Design the fork that slides a pinion in and out of gear on a welding carriage, 200 a year. Datum: the axis of its guide rod, and the middle plane of the pinion's groove when in gear.

- **Rod:** 12 mm steel, level. It runs from a gearbox wall, 20.8 mm on one side of the plane, to its free end 14.2 mm on the other.
- **Pinion groove:** 6 mm wide, 20 mm floor, 27 mm flanges. Its axis is 24.1 mm in front of the rod and 24.5 mm below.
- **Crank pin:** 5 mm, upright, 21.7 mm behind the rod and 9.5 mm from the plane toward the gearbox. Its lower end is 7.7 mm above the rod's axis, and the crank's disc 16 mm above.

The pin swings through a quarter turn, to 24 mm behind the rod and back, and must move the fork 11.3 mm away from the gearbox. A hard pull gives 120 N. The gearbox, with the fork on it, is lifted to the pin from below.

The fork slides on a steel rod and rubs in a turning steel groove, so it is brass, milled from a block. No bushes are needed.

The hub is 19 mm long on the rod. The pin pushes about 26 mm off the axis, and the groove resists 34 mm off it on the other side. At friction 0.15, (19 − 0.3 × 26) / (19 + 0.3 × 34) = 38% of the push arrives, so the fork doesn't bind. After the full stroke the hub still lies on the rod.

The prongs are 5.8 mm thick in the 6 mm groove. They stand 20.4 mm apart round its 20 mm floor and reach 4 mm past the pinion's axis, open below.

An arm behind the hub holds a 5.1 mm slot square to the rod. The pin can move along it during its swing while it carries the fork sideways. The slot is 6 mm deep from a top face 12 mm above the rod: the pin enters 4.3 mm and clears the floor by 1.7 mm. A 1 mm lead-in guides the pin in as the gearbox is lifted.

The model, in build123d:

```python
"""Clutch fork, drawn about its rod's axis: x to the front, y up, z toward the gearbox.

z = 0 is the prongs' face away from the gearbox; the middle plane of the pinion's groove is at z = 2.9.
"""

from math import acos, cos, pi, radians, sin, sqrt, tan
from typing import NamedTuple
from build123d import *

X, Y, Z = Vector(1, 0, 0), Vector(0, 1, 0), Vector(0, 0, 1)
PITCH = {2: 0.4, 2.5: 0.45, 3: 0.5, 4: 0.7, 5: 0.8, 6: 1, 8: 1.25, 10: 1, 16: 1}  # M10 and M16 are fine
DRILL_POINT = 140
LEAD_IN = 0.4


class Bore(NamedTuple):
    """A hole from its mouth along way. kind: drill, flat (with a flat floor), tap (depth of thread), ream, or seat (flat floor, bored to size).
    head: diameter and depth of a counterbore. sink: diameter of a 90 degree countersink."""

    at: tuple
    way: Vector
    d: float
    depth: float
    kind: str = "drill"
    through: bool = False
    head: tuple = None
    sink: float = 0

    @property
    def core(self):
        """Diameter and depth of the drilled hole."""
        if self.kind == "tap":
            return round(self.d - PITCH[self.d], 2), self.depth + (0 if self.through else 2 * PITCH[self.d])
        if self.kind == "ream":
            return round(self.d - 0.2, 1), self.depth + (0 if self.through else 0.8)
        return self.d, self.depth

    @property
    def mouth(self):
        return self.sink or (self.d + 2 * LEAD_IN if self.kind in ("ream", "seat") else 0)


class Teeth(NamedTuple):
    """Involute teeth about Z from z = 0 to width, one of them on +X at half the width."""

    module: float
    count: int
    width: float
    shift: float = 0
    helix: float = 0
    backlash: float = 0.1

    @property
    def pitch_r(self):
        return self.module * self.count / 2 / cos(radians(self.helix))

    @property
    def tip_r(self):
        return self.pitch_r + self.module * (1 + self.shift)

    @property
    def lead(self):
        return 2 * pi * self.pitch_r / tan(radians(self.helix))


def polar(r, angle):
    return r * cos(radians(angle)), r * sin(radians(angle))


def oblong(x0, x1, y0, y1, r=0):
    return [(x0, y0, r), (x1, y0, r), (x1, y1, r), (x0, y1, r)]


def place(at=(0, 0, 0), z=Z, x=None):
    return Plane(origin=at, z_dir=z, x_dir=x if x is not None else (Y if abs(Vector(z).X) > 0.9 else X)).location


TRACK_T = 4
WHEEL_D, AXLE_X = 75, 84
AXLE_Z = TRACK_T + WHEEL_D / 2
PINION, AXLE_GEAR = Teeth(1.25, 25, 10), Teeth(1.25, 30, 10)
OUTPUT_Z = 51.5
OUTPUT_X = AXLE_X - sqrt((PINION.pitch_r + AXLE_GEAR.pitch_r) ** 2 - (OUTPUT_Z - AXLE_Z) ** 2)
GEARBOX_Y = (-47, 30)
BUSH_FLANGE = 2
FORK_ROD_X = 27
FORK_ROD_Z = 76
FORK_ROD_D = 12
CLUTCH_Y = 47
CLUTCH_TURN = 90
CRANK_R = 8
SHIFT = 2 * CRANK_R * sin(radians(CLUTCH_TURN / 2))
CLIP_T = 1.2
SHIFT_SPARE = 0.5  # between the pinion and its clips
CLIP_Y = [GEARBOX_Y[0] - BUSH_FLANGE - CLIP_T - 0.1, GEARBOX_Y[1] + BUSH_FLANGE + 0.1]
SPUR_Y = CLIP_Y[1] + CLIP_T + SHIFT_SPARE
PINION_L = 24
FORK_GROOVE = (14, 20)
CLIP_Y.append(round(SPUR_Y + PINION_L + SHIFT + SHIFT_SPARE, 1))
FORK_T, PRONG_T, FORK_ARM = 19, FORK_GROOVE[1] - FORK_GROOVE[0] - 0.2, (-30, 2, 12)
FORK_Y = SPUR_Y + FORK_GROOVE[1] - 0.1
FORK_REACH = (OUTPUT_X - FORK_ROD_X, OUTPUT_Z - FORK_ROD_Z)
FORK_HUB = [(FORK_ARM[0], FORK_ARM[1], 1), (-9, FORK_ARM[1], 5.5), (-9, -9, 5), (9, -9, 5), (9, FORK_ARM[2], 5), (FORK_ARM[0], FORK_ARM[2], 1)]
FORK_OUTLINE = [*FORK_HUB[:2], (-9, -9, 5), (FORK_REACH[0] - 17, -12, 6), (FORK_REACH[0] - 17, FORK_REACH[1] - 4, 2),
                (FORK_REACH[0] - 10.2, FORK_REACH[1] - 4, 2), (FORK_REACH[0] - 10.2, FORK_REACH[1] + 10.2, 10.2),
                (FORK_REACH[0] + 10.2, FORK_REACH[1] + 10.2, 10.2),
                (FORK_REACH[0] + 10.2, FORK_REACH[1] - 4, 2), (FORK_REACH[0] + 17, FORK_REACH[1] - 4, 2),
                (FORK_REACH[0] + 17, FORK_REACH[1] + 18, 16),
                (9, FORK_REACH[1] + 18, 5.5), *FORK_HUB[4:]]
FORK_BORE = Bore((0, 0, FORK_T), -Z, FORK_ROD_D + 0.05, FORK_T, "ream", True)
CRANK_PIN_D = 5
CRANK_ANGLE = 180 + CLUTCH_TURN / 2
CRANK_PIN = polar(CRANK_R, CRANK_ANGLE)
FORK_SLOT_Z, FORK_SLOT_W, FORK_SLOT_END, FORK_SLOT_DEPTH = FORK_Y - CLUTCH_Y - CRANK_PIN[1], CRANK_PIN_D + 0.1, -19, 6
FORK_LEAD_IN = 1
FORK_SLOT = oblong(FORK_ARM[0] - 5, FORK_SLOT_END, FORK_SLOT_Z - FORK_SLOT_W / 2, FORK_SLOT_Z + FORK_SLOT_W / 2, FORK_SLOT_W / 2)


def corners(points):
    """For each corner of an outline: where its arc starts, its middle, where it ends, and its radius (negative if it turns right)."""
    out = []
    for before, here, after in zip(points[-1:] + points[:-1], points, points[1:] + points[:1]):
        p, r = Vector(*here[:2]), here[2] if len(here) > 2 else 0
        u, v = (Vector(*before[:2]) - p).normalized(), (Vector(*after[:2]) - p).normalized()
        half = acos(max(-1, min(1, u.dot(v)))) / 2
        if r and half < pi / 2 - 1e-6:
            out.append((p + u * (r / tan(half)), p + (u + v).normalized() * (r / sin(half) - r), p + v * (r / tan(half)), r if v.cross(u).Z > 0
                        else -r))
        else:
            out.append((p, p, p, 0))
    return out


def outline(points):
    """The face inside an outline, on the XY plane and looking up."""
    if sum(a[0] * b[1] - a[1] * b[0] for a, b in zip(points, points[1:] + points[:1])) < 0:
        points = points[::-1]
    turns, edges = corners(points), []
    for (start, middle, end, r), following in zip(turns, turns[1:] + turns[:1]):
        if r:
            edges.append(Edge.make_three_point_arc(start, middle, end))
        if (following[0] - end).length > 1e-6:
            edges.append(Edge.make_line(end, following[0]))
    return Face(Wire(edges))


def prism(points, z0, z1, draft=0, edge=0):
    """An outline drawn from z0 to z1, narrowing by the draft, its last edge rounded."""
    with BuildPart() as p:
        face = outline(points) if z1 > z0 else -outline(points)
        extrude(face.moved(Pos(0, 0, z0)), abs(z1 - z0), taper=draft)
        if edge:
            fillet(p.edges().group_by(Axis.Z)[-1 if z1 > z0 else 0], edge)
    return p.part


def across(points, y0, y1, draft=0, edge=0):
    """The same for an outline of (x, z), drawn from y0 to y1."""
    return prism(points, -y0, -y1, draft, edge).moved(Plane.XZ.location)


def turned(profile):
    with BuildPart() as p:
        revolve(outline(profile).moved(Plane.XZ.location), Axis.Z)
    return p.part


def drill(bores):
    """Cuts the holes from the piece that is being built."""
    holes = []
    for b in bores:
        core, deep = b.core
        top = b.head[1] if b.head else 0
        profile = [(0, -0.01), *([(b.head[0] / 2, -0.01), (b.head[0] / 2, top), (b.d / 2, top)] if b.head else
                                 [(b.mouth / 2 + 0.01, -0.01), (b.d / 2, (b.mouth - b.d) / 2)] if b.mouth > b.d else [(b.d / 2, -0.01)])]
        if b.through or b.kind in ("seat", "flat"):
            profile += [(b.d / 2, b.depth + 0.01 * b.through), (0, b.depth + 0.01 * b.through)]
        else:
            profile += [(b.d / 2, b.depth), *([(core / 2, b.depth), (core / 2, deep)] if core < b.d else []),
                        (0, deep + core / 2 / tan(radians(DRILL_POINT / 2)))]
        holes.append(turned(profile).moved(place(b.at, b.way)))
    if holes:
        add(holes, mode=Mode.SUBTRACT)


with BuildPart() as p:
    extrude(outline(FORK_OUTLINE), PRONG_T)
    extrude(outline(FORK_HUB), FORK_T)
    add(across(FORK_SLOT, FORK_ARM[2] - FORK_SLOT_DEPTH, FORK_ARM[2] + 1), mode=Mode.SUBTRACT)
    add(across(FORK_SLOT, FORK_ARM[2] - FORK_LEAD_IN, FORK_ARM[2] + 1, -45), mode=Mode.SUBTRACT)
    drill([FORK_BORE])

result = p.part
```
